The battery of an outdoor instrument sits in a bay at the rear, and this part closes it against rain and hosing. Take the bay's rim as the datum plane and its middle as centre. The opening is 72 mm wide and 40 mm high, in a rim 76.6 by 44.4 mm outside. A foam gasket, 1.5 mm thick when free, must be squeezed to 1 mm all round. The hinge axis is upright in the rim's plane, 43.5 mm to one side; two lugs with 14 mm between them hold 2 mm pins. On the opposite side a turning latch reaches to 34 mm from the centre and bears 3.2 mm above the rim. The door must swing at least 120 degrees. In a carrying jerk the 200 g battery pushes on it with 8 N. 4,000 a year are needed.

A door held only by a hinge in the middle of one side and a latch on the other tends to bow, and then the gasket leaks at top and bottom. The plate is 76 by 50 mm and 2.2 mm thick. Two skirts, 8 mm deep and 2 mm thick, run along its upper and lower edges and make it about 18 times as stiff against that bow. They lie in planes square to the hinge axis, so they swing clear, and they also shield the gasket from a jet.

Moulded PC-ABS gives plate, skirts and hinge in one shot. The plate's 2.2 mm on the 1 mm gasket puts its face at 3.2 mm, where the latch bears, with 4 mm of overlap.

On the hinge side the plate reaches out to two knuckles, each 6 mm long, with 0.3 mm to the lugs. Their 2.2 mm holes are drilled after moulding, which spares the tool two slides, and turn freely on the pins.

The part in FreeCAD (millimetres):

```python
"""Battery door, drawn in its place on the instrument: the bay's rim is the plane y = 100 with its middle at x = 0, z = 43.5; +y points out of the bay and z up."""

import FreeCAD as App
import Part
from FreeCAD import Vector
from math import radians, tan

DRAFT = 1  # upright walls of mouldings lean by this
WALL = 3  # nominal wall round the bay
FLOOR_Z = 21
BAY_X, BAY_Y, BAY_Z = 35.6, (62, 100), (FLOOR_Z + WALL, 63)  # battery bay
DOOR_HINGE = (-43.5, 100)
DOOR_T = 2.2
DOOR_GAP = 1
DOOR_SKIRT = 8


def slope(angle):
    return tan(radians(angle))


def prism(x0, x1, z0, z1, start, end, draft):
    """A rectangular block that stands at y = start and narrows by the draft on its way to y = end."""
    wires = []
    for y, d in ((start, 0), (end, abs(end - start) * slope(draft))):
        corners = [(x0 + d, z0 + d), (x1 - d, z0 + d), (x1 - d, z1 - d), (x0 + d, z1 - d)]
        points = [Vector(x, y, z) for x, z in corners]
        wires.append(Part.makePolygon(points + points[:1]))
    return Part.makeLoft(wires, True, True)


BAY_MID = sum(BAY_Z) / 2
HINGE_LUGS = [(BAY_MID - 10.5, BAY_MID - 7), (BAY_MID + 7, BAY_MID + 10.5)]
DOOR_Y, DOOR_X = BAY_Y[1] + DOOR_GAP, BAY_X + 2.4
DOOR_Z = BAY_Z[0] - WALL - 2.6, BAY_Z[1] + WALL + 2.6
KNUCKLES = [(HINGE_LUGS[0][1] + 0.3, HINGE_LUGS[0][1] + 6.3), (HINGE_LUGS[1][0] - 6.3, HINGE_LUGS[1][0] - 0.3)]


def make_knuckle(z0, z1):
    x, y = DOOR_HINGE
    points = [Vector(x - 2.2, DOOR_Y, z0), Vector(x - 2.1, y - 2.2, z0), Vector(x + 2.1, y - 2.2, z0), Vector(x + 2.2, DOOR_Y, z0)]
    body = Part.Face(Part.makePolygon(points + points[:1])).extrude(Vector(0, 0, z1 - z0))
    corners = [e for e in body.Edges if e.BoundBox.ZLength > 1 and e.CenterOfMass.y < y - 2]
    body = body.makeFillet(1.8, corners)
    return body.common(prism(x - 5, x + 5, z0, z1, DOOR_Y, y - 3, DRAFT))


def make_battery_door():  # hinged at -x, on the right as seen from outside, and shut by a quarter-turn latch
    x, y = DOOR_HINGE
    plate = Part.makeBox(2 * DOOR_X, DOOR_T, DOOR_Z[1] - DOOR_Z[0], Vector(-DOOR_X, DOOR_Y, DOOR_Z[0]))
    plate = plate.makeFillet(4, [e for e in plate.Edges if e.BoundBox.YLength > DOOR_T / 2])
    z0, z1 = KNUCKLES[0][0], KNUCKLES[1][1]
    tongue = Part.makeBox(-BAY_X - (x - 2.3), DOOR_T, z1 - z0, Vector(x - 2.3, DOOR_Y, z0))
    door = plate.fuse(tongue).removeSplitter()

    skirts = [prism(4 - DOOR_X, DOOR_X - 4, z, z + 2, DOOR_Y, DOOR_Y - DOOR_SKIRT, DRAFT) for z in (DOOR_Z[0], DOOR_Z[1] - 2)]  # skirts keep it flat on the gasket
    knuckles = [make_knuckle(*k) for k in KNUCKLES]
    door = door.multiFuse(skirts + knuckles).removeSplitter()

    pin_hole = Part.makeCylinder(2.2 / 2, z1 - z0 + 2, Vector(x, y, z0 - 1))
    return door.cut(pin_hole).removeSplitter()


result = make_battery_door()
Part.show(result)
```
